In a compact spur gearbox, this gear takes motion from a small fast pinion and passes it on at higher torque. Its axle is a fixed 2.5 mm hardened dowel between thrust faces 8.35 mm apart; the works cannot finish a bore this small once it is hard. A 12-tooth pinion of module 0.5, shifted out by 0.4, drives it at 9.95 mm centres and must turn 2.25 times as fast; it ends 3.2 mm from the rear thrust face. The driven wheel has 22 teeth of module 0.6, unshifted, sits at 10.15 mm centres from 3.65 to 8.25 mm, and turns at half this gear's 120 rpm. All teeth have a 20° pressure angle and run in grease. Expect 0.93 N m at peak and 100,000 gears a year.

A ratio of 2.25 from 12 teeth gives a 27-tooth wheel, and half speed into 22 teeth gives an 11-tooth pinion. I press both in one piece from steel powder and sinter them.

The bore sets the order of work. It is drilled and reamed to 2.56 mm while the steel is soft, and hardening comes last. The 0.06 mm of play on the dowel has to absorb whatever the bore moves in the quench.

The wheel is 3.1 mm wide. The pinion carries on to 8.15 mm overall, so it spans the full 4.6 mm of the next wheel and leaves 0.1 mm of float at each end. With its 0.4 module shift the pinion has a 5.58 mm root, which keeps 1.5 mm of metal round the bore under a tooth force of 930 / 3.3 = 280 N.

CAD program (build123d, mm):

```python
"""Fourth cluster."""

import math
from build123d import *

FLANGE_T = 3
MESHES = [(0.5, 12, 30, 1.4, 10.7), (0.5, 12, 30, 1.4, 10.7), (0.5, 12, 28, 1.4, 10.2),
          (0.5, 12, 27, 3.1, 9.95), (0.6, 11, 22, 4.6, 10.15), (0.7, 11, 22, 6.5, 11.8)]
MODULE, PINION_TEETH, WHEEL_TEETH, FACE, CENTRES = zip(*MESHES)
PRESSURE_ANGLE, SHIFT, BACKLASH = 20, 0.4, 0.1  # the pinions are shifted out
ADDENDUM, DEDENDUM, ROOT_ROUND = 0.95, 1.25, 0.35  # in modules
WHEEL_GAP, FLANGE_GAP, GEAR_CHAMFER = 0.45, 1.4, 0.2
BORE_PLAY = 0.06
WHEEL_AT = [WHEEL_GAP - FLANGE_GAP - FLANGE_T - sum(face + WHEEL_GAP for face in FACE[k:]) for k in range(len(MESHES))]
WHEEL_FRONT_AT = [station + face for station, face in zip(WHEEL_AT, FACE)]
CLUSTER_L = [WHEEL_FRONT_AT[front] - WHEEL_AT[back] for back, front in ((1, 3), (1, 3), (2, 3), (3, 4), (4, 5))]  # the first two are alike
FAST_PIN, DOWEL, LAY_PIN = (2, 12, 3), (2.5, 16, 4), (3, 20, 6)
PINS = [FAST_PIN, FAST_PIN, FAST_PIN, DOWEL, LAY_PIN]  # one for each cluster


def tan(degrees):
    return math.tan(math.radians(degrees))


def polar(radius, degrees):
    return radius * math.cos(math.radians(degrees)), radius * math.sin(math.radians(degrees))


def section(corners, plane=Plane.XZ):
    """A closed outline through (r, z) or (r, z, radius) corners, to revolve or extrude."""
    with BuildSketch() as outline:
        with BuildLine():
            Polyline(*[corner[:2] for corner in corners], close=True)
        make_face()
        for r, z, *radius in corners:
            if radius:
                fillet(outline.vertices().sort_by_distance((r, z, 0))[0], radius[0])
    return plane * outline.sketch


def tip_radius(module, teeth, shift):
    return module * (teeth / 2 + ADDENDUM + shift)


def gear_outline(module, teeth, shift):
    """Involute teeth with round roots; one tooth points along +x."""
    pitch_r = module * teeth / 2
    base_r = pitch_r * math.cos(math.radians(PRESSURE_ANGLE))
    tip_r, root_r = tip_radius(module, teeth, shift), pitch_r - module * (DEDENDUM - shift)
    foot_r = root_r + ROOT_ROUND * module
    thickness = module * (math.pi / 2 + 2 * shift * tan(PRESSURE_ANGLE)) - BACKLASH / 2

    def involute(r):
        angle = math.acos(min(base_r / r, 1))
        return math.tan(angle) - angle

    def flank(r, middle, side):
        return polar(r, middle + side * math.degrees(thickness / (2 * pitch_r) + involute(pitch_r) - involute(r)))

    start_r = max(base_r, foot_r)
    radii = [start_r + (tip_r - start_r) * (k / 4) ** 1.5 for k in range(5)]
    with BuildSketch() as outline:
        with BuildLine():
            for tooth in range(teeth):
                middle, following = 360 * tooth / teeth, 360 * (tooth + 1) / teeth
                for side in (-1, 1):
                    Spline(*[flank(r, middle, side) for r in radii])
                    if start_r > foot_r:
                        Line(flank(foot_r, middle, side), flank(start_r, middle, side))
                ThreePointArc(flank(tip_r, middle, -1), polar(tip_r, middle), flank(tip_r, middle, 1))
                ThreePointArc(flank(foot_r, middle, 1), polar(root_r, (middle + following) / 2), flank(foot_r, following, -1))
        make_face()
    return outline.sketch


def pinion_outline(mesh):
    return gear_outline(MODULE[mesh], PINION_TEETH[mesh], SHIFT)


def wheel_outline(mesh):
    return gear_outline(MODULE[mesh], WHEEL_TEETH[mesh], 0)


def gear_bore(diameter, length):
    """The section of a bore with a lead-in at each end."""
    r = diameter / 2
    return section([(0, 0), (r + GEAR_CHAMFER, 0), (r, GEAR_CHAMFER), (r, length - GEAR_CHAMFER), (r + GEAR_CHAMFER, length), (0, length)])


mesh = 3

with BuildPart() as gear:
    extrude(wheel_outline(mesh), amount=FACE[mesh], dir=(0, 0, 1))
    extrude(pinion_outline(mesh + 1), amount=CLUSTER_L[mesh], dir=(0, 0, 1))
    revolve(gear_bore(PINS[mesh][0] + BORE_PLAY, CLUSTER_L[mesh]), Axis.Z, mode=Mode.SUBTRACT)

result = gear.part
```
